A powered wheelchair's side frame needs a lower member that joins the caster housing to the top tube and carries the drive and the battery tray.

Datum: the top tube's underside at its rear end; x forward along that tube, z square to it, in mm.
- Front: a 38 mm round housing, its axis passing x 510, z −132 and leaning 3 degrees forward towards the top.
- Rear: the top tube's flat underside, near its rear end.
- The tray bolts on from below with M6 at x 158 and 250, its face at z −176.5.
- The drive axle is at x −6, z −197. The gearbox lies in the frame's plane and needs 65 mm free above and ahead of the axle.
- The gearbox's plate lies against the outer side, 12.5 mm from the frame's mid-plane.
- Worst load: 834 N up at the wheel, 69 mm outside the frame's plane.
- Dry use; steel neighbours; 20 a year.

One bent tube can do the whole run without a joint in between. I use S235 tube, 25 × 2 mm, bent over a mandrel to a 65 mm radius.

The housing sets the front level at z −132, and the tray sets the straight part at z −164. Two bends of about 20 degrees take up those 32 mm. The two tray holes, 6.6 mm, go straight through the level part.

At the rear a leg straight down from the top tube, bent into the level part at the same 65 mm radius, would come within 54 mm of the drive axle, where the gearbox needs 65 mm. So the tube first slants up and only then turns square to the top tube. That leaves 86 mm from the axle to the tube's surface.

The wheel's offset gives 834 N × 69 mm = 58 N m. If the rear leg took it alone, it would see 75 MPa. The front end is notched to the housing at its 3 degree lean; the rear end is sawn square for the flat underside.

CAD program (build123d, mm):

```python
"""Lower tube. The origin lies 10 mm ahead of the top tube's rear end and 106 mm above its underside; x and z point as in the brief."""

import math
from collections import namedtuple
from build123d import *

SIDES = RIGHT, LEFT = -1, 1
UP, DOWN, FORE, AFT, TO_LEFT, TO_RIGHT = (0, 0, 1), (0, 0, -1), (1, 0, 0), (-1, 0, 0), (0, 1, 0), (0, -1, 0)
LOW = (Align.CENTER, Align.CENTER, Align.MIN)
PITCH = {3: 0.5, 4: 0.7, 5: 0.8, 6: 1, 8: 1.25, 12: 1.75}
CLEAR = {3: 3.4, 4: 4.5, 5: 5.5, 6: 6.6, 8: 9}
Drilling = namedtuple("Drilling", "at way d depth kind", defaults=[""])


def sin(degrees):
    return math.sin(math.radians(degrees))


def cos(degrees):
    return math.cos(math.radians(degrees))


def tan(degrees):
    return math.tan(math.radians(degrees))


def ring_of(radius, count, first=0):
    return [(radius * cos(first + 360 * k / count), radius * sin(first + 360 * k / count)) for k in range(count)]


FRAME_Y, STEM_X = 235, 512  # the side frames' planes, and the caster stems
DUMP, SLOT_Z = 3, 503  # degrees that the seat slopes back; height of this program's origin over the floor
MAST_FOOT, MAST_LEAN = (-14, 0, 70), 3  # from the seat's frame
PIVOT_U = 150
SEAT_LINK = 365
SEAT = Pos(0, 0, SLOT_Z) * Rot(0, -DUMP, 0)  # u forward along the top tube, w square to it
MAST = SEAT * Pos(MAST_FOOT) * Rot(0, -MAST_LEAN, 0)  # a forward, h up the rods
PLUMB = (sin(DUMP), 0, cos(DUMP))  # the vertical, in the seat's frame


def stem_u(w):
    """Where the front upright's axis crosses the level w of the seat's frame."""
    return STEM_X / cos(DUMP) + w * tan(DUMP)


def in_seat(frame, x, z):
    """A point of another frame as (u, w)."""
    point = (SEAT.inverse() * frame * Pos(x, 0, z)).position
    return point.X, point.Z


TOP_W = -86
TOP_WIDE = 25
TOP_HIGH = 40
TOP_UNDER = TOP_W - TOP_HIGH / 2
FRAME_FACE = FRAME_Y + TOP_WIDE / 2
UPRIGHT_D = 32
UPRIGHT_FOOT = 330
HOUSING_D = 38
LOWER_D, LOWER_WALL, LOWER_BEND, LOWER_W, KINK_W, REAR_U = 25, 2, 65, -270, -238, 8
LOWER_PATH = [(stem_u(KINK_W) - 13, KINK_W), (395, KINK_W), (305, LOWER_W), (100, LOWER_W), (REAR_U, -195), (REAR_U, TOP_UNDER)]
PLATE_T, HEAVY_T = 4, 6  # steel plate
TIE_Z = (372, 415)
SENSOR_Z = sum(TIE_Z) / 2
HANGER_D = 22
HANGER_Z = 452
HANGER_KNEE = 146
HANGER_RAKE = 19
HANGER_END = 199
STRUT_Z = 346
FOOT_BOLT_Z = (210, 233)


def hanger_x(z):
    return HANGER_KNEE + (HANGER_Z - z) * tan(HANGER_RAKE)


SEAT_TUBE_D = 22
SEAT_TUBE_W = -42
BRACE = 20
LUG_EYE = (30, 15)
BRACE_RUN, BRACE_DROP = 2 * FRAME_Y - LUG_EYE[0], SEAT_TUBE_W - LOWER_W - LUG_EYE[1]
BRACE_L = math.hypot(BRACE_RUN, BRACE_DROP)
BRACE_CROSS = BRACE_L * FRAME_Y / BRACE_RUN
BRACE_SLEEVE = 12
BRIDGE_U = 173
BRIDGE_W = 17
SADDLES = {"deep": (36, 40, (281, 472)), "short": (48, 18, (420,))}  # length, skirt, places
SADDLE_BOLT_W = -76
HUB_FLANGE_T = 6
HUB_SCREWS = ring_of(22.5, 6)
TIP_BAR = (92, 164)
TIP_BAR_D = 32
TIP_AXLE = (-315, 84)
TIP_ARM = (20, 30, 1.5, 3)
TIP_L = math.dist(TIP_BAR, TIP_AXLE)
CASTER_HUB = 20
CASTER_HUB_T = 3
CASTER_HUB_SCREWS = ring_of(21.5, 3)
FOOT_SOCKET_D = 26.9
SIDE_BOLT_U = (32, 105)
FRAME_SLEEVE = 14
BEAM_T = 25
BEAM_BOLT_A = (-19, 19)
DOWEL_D = 6
DOWEL_L = 16
FINGER_GAP = 25
CARRIAGE_T = 40
CARRIAGE_H = (FINGER_GAP, 125)
WING_T = 25
TIE_SCREW_Y = (104, 180)
TIE_TAP = 16
TIE_H = CARRIAGE_H[1] - WING_T / 2
PLATE_SCREWS = [(a, h) for a in (-11, 11) for h in (63, 103)]
BAR = 20
END_TAP = 20
PACKER_T = 12
BACK_HALF = FRAME_FACE - PACKER_T
BACK_H = 590
BACK_BOLT_S = (-28, 22)
BACK_RAIL_S = (78, BACK_H + BAR / 2)
SEAT_HALF = 225
SEAT_RAIL_U = (195, 340, 485)
SEAT_SCREW_U = (170, 462)
ROLLER_U = PIVOT_U + SEAT_LINK
PIVOT_BUSH = 14
ARM_Y = 298
ARM_U = (-38, 562)
ARM_IN = ARM_Y - BAR / 2
ARM_PLATE_T = 8
ARM_BOLT_U = (24, 123)
MID_BOLT_U = 345
CARRIAGE_OUT = ARM_IN - ARM_PLATE_T
BOARD_SCREW_U = (60, 535)
BELT_U, JOYSTICK_U = (254, 280), (392, 428)
STALK_U = (200, BELT_U[0])
TRAY_T = 4
TRAY_FLOOR = -312
TRAY_BOLT_U = (148, 240)
BATTERY_U = 73
NEST_T = 6
NEST_SCREWS = [(BATTERY_U + u, s * 163) for u in (-36, 36) for s in SIDES]
CONTROLLER = (148, 84, 45)
CONTROLLER_AT = (233, 0, 90)
COMPUTER = (96, 66, 30)
COMPUTER_AT = (234, 128, 0)
EAR_OUT = 7


def ears(size):
    """The four screws of a flanged case."""
    return [(x * (size[0] / 2 - 16), y * (size[1] / 2 + EAR_OUT)) for x in SIDES for y in SIDES]


def across(x, z, d, wide, kind=""):
    """A hole along y through a piece that is wide."""
    return Drilling((x, wide / 2, z), TO_RIGHT, d, wide, kind)


def down(x, y, d, top, depth, kind=""):
    return Drilling((x, y, top), DOWN, d, depth, kind)


def cope(at, way, d, reach=32):
    """The notch in a tube's end that fits round another tube, whose axis is at and way."""
    return Drilling(tuple(Vector(at) - Vector(way) * reach), way, d, 2 * reach, "cope")


def end_taps(start, end, d=5, depth=END_TAP):
    """A thread in each end of a piece that runs along x."""
    return [Drilling((start, 0, 0), FORE, d, depth, "tap"), Drilling((end, 0, 0), AFT, d, depth, "tap")]


SADDLE_U = sorted(u for _, _, places in SADDLES.values() for u in places)
BACK_RAIL_HALF, SEAT_RAIL_HALF = BACK_HALF - BAR, SEAT_HALF - BAR
CASE_SCREWS = [tuple((Pos(u, y) * Rot(0, 0, turn) * Pos(ear)).position)[:2] for size, (u, y, turn) in ((CONTROLLER, CONTROLLER_AT), (COMPUTER, COMPUTER_AT)) for ear in ears(size)]
HOLES = {
    "top tube": [cope((stem_u(TOP_W), 0, 0), PLUMB, UPRIGHT_D), *[across(u, 0, FRAME_SLEEVE + 0.1, TOP_WIDE) for u in SIDE_BOLT_U], *[across(u, SADDLE_BOLT_W - TOP_W, CLEAR[5], TOP_WIDE) for u in SADDLE_U]],
    "front upright": [Drilling((0, -UPRIGHT_D / 2, SENSOR_Z - UPRIGHT_FOOT), TO_LEFT, 3.8, 4)],
    "lower tube": [cope((stem_u(KINK_W), 0, KINK_W), PLUMB, HOUSING_D), *[down(u, 0, CLEAR[6], LOWER_W + LOWER_D / 2, LOWER_D) for u in TRAY_BOLT_U]],
    "hanger": [cope((0, 0, HANGER_Z), UP, UPRIGHT_D), *[across(hanger_x(z), z, CLEAR[6], HANGER_D) for z in FOOT_BOLT_Z]],
    "hanger strut": [cope((0, 0, 0), UP, UPRIGHT_D), cope((hanger_x(STRUT_Z), 0, 0), (-sin(HANGER_RAKE), 0, cos(HANGER_RAKE)), HANGER_D)],
    "foot socket": [across((z - HANGER_END) / cos(HANGER_RAKE), 0, CLEAR[6], FOOT_SOCKET_D) for z in FOOT_BOLT_Z],
    "anti-tip arm": [cope((0, 0, 0), TO_LEFT, TIP_BAR_D), across(TIP_L, 0, BRACE_SLEEVE + 0.1, TIP_ARM[0])],
    "drive hub": [Drilling((x, y, -HUB_FLANGE_T), UP, CLEAR[5], HUB_FLANGE_T) for x, y in HUB_SCREWS],
    "caster hub": [Drilling((x, y, -CASTER_HUB), UP, 5.2, CASTER_HUB_T) for x, y in CASTER_HUB_SCREWS],
    "cross brace": [cope((0, 0, 0), UP, SEAT_TUBE_D), *[down(x, 0, BRACE_SLEEVE + 0.1, BRACE / 2, BRACE) for x in (BRACE_CROSS, BRACE_L)]],
    "slotted rail": [down(BRIDGE_U, s * BRIDGE_W, 4, HEAVY_T / 2, HEAVY_T, "tap through") for s in SIDES],
    "side plate": [down(*in_seat(MAST, 0, -BEAM_T / 2), DOWEL_D, PLATE_T / 2, PLATE_T, "ream")],
    "foot beam": [
        *[Drilling((a, s * FRAME_FACE, -BEAM_T / 2), (0, -s, 0), 8, 20, "tap") for s in SIDES for a in BEAM_BOLT_A],
        *[Drilling((0, s * FRAME_FACE, -BEAM_T / 2), (0, -s, 0), DOWEL_D, DOWEL_L, "dowel") for s in SIDES],
    ],
    "carriage": [*[Drilling((a, CARRIAGE_OUT, h), TO_RIGHT, 8, 21, "tap") for a, h in PLATE_SCREWS], *[Drilling((s * CARRIAGE_T / 2, y, TIE_H), (-s, 0, 0), 5, TIE_TAP, "tap") for s in SIDES for y in TIE_SCREW_Y]],
    "back upright": [across(s, 0, CLEAR[5], BAR) for s in (*BACK_BOLT_S, BACK_RAIL_S[0])],
    "back rail": end_taps(-BACK_RAIL_HALF, BACK_RAIL_HALF),
    "seat rail": end_taps(-SEAT_RAIL_HALF, SEAT_RAIL_HALF),
    "seat bar": [across(PIVOT_U, 0, PIVOT_BUSH, BAR, "ream"), across(ROLLER_U, 0, 8, BAR, "tap through"), *[across(u, 0, CLEAR[5], BAR) for u in SEAT_RAIL_U], *[down(u, 0, 5, BAR / 2, BAR, "tap through") for u in SEAT_SCREW_U]],
    "cross tie": [down(s * y, 0, CLEAR[5], BAR / 2, BAR) for s in SIDES for y in TIE_SCREW_Y],
    "arm bar": [*end_taps(*ARM_U), *[across(u, 0, CLEAR[5], BAR) for u in (*ARM_BOLT_U, PIVOT_U)], down(MID_BOLT_U, 0, CLEAR[6], BAR / 2, BAR), *[down(u, 0, CLEAR[5], BAR / 2, BAR) for u in (STALK_U[0], *BELT_U, *JOYSTICK_U, *BOARD_SCREW_U)]],
    "battery nest": [down(u, y, 4, NEST_T / 2, NEST_T, "tap through") for u, y in NEST_SCREWS],
    "battery tray": [down(u, y, 4, TRAY_FLOOR, TRAY_T, "tap through") for u, y in CASE_SCREWS],
}
SINK = {CLEAR[5]: 11.2, CLEAR[8]: 18}  # ISO 10642


def toward(at, way, x=None):
    """The place at a point whose z axis points that way."""
    return Location(Plane(at, x_dir=x, z_dir=way))


def bore(at, way, d, depth):
    with Locations(toward(at, way)):
        Cylinder(d / 2, depth, align=LOW, mode=Mode.SUBTRACT)


def drill(holes):
    for hole in holes:
        bore(hole.at, hole.way, hole.d, hole.depth)
        if hole.kind == "tap":  # the tap drill goes three pitches deeper
            bore(hole.at, hole.way, hole.d - PITCH[hole.d], hole.depth + 3 * PITCH[hole.d])
        if hole.kind == "dowel":  # the drill's point
            with Locations(toward(hole.at, hole.way) * Pos(0, 0, hole.depth)):
                Cone(hole.d / 2, 0, 0.3 * hole.d, align=LOW, mode=Mode.SUBTRACT)
        if hole.kind == "sink":
            with Locations(toward(hole.at, hole.way)):
                Cone(SINK[hole.d] / 2, 0, SINK[hole.d] / 2, align=LOW, mode=Mode.SUBTRACT)


d = LOWER_D
wall = LOWER_WALL
path = LOWER_PATH
radius = LOWER_BEND
holes = HOLES["lower tube"]

with BuildPart() as tube:
    with BuildLine(Plane.XZ) as line:
        FilletPolyline(*path, radius=radius)
    with BuildSketch(Plane(line.line @ 0, z_dir=line.line % 0)):
        Circle(d / 2)
        Circle(d / 2 - wall, mode=Mode.SUBTRACT)
    sweep(path=line.line)
    drill(holes)

result = tube.part
```
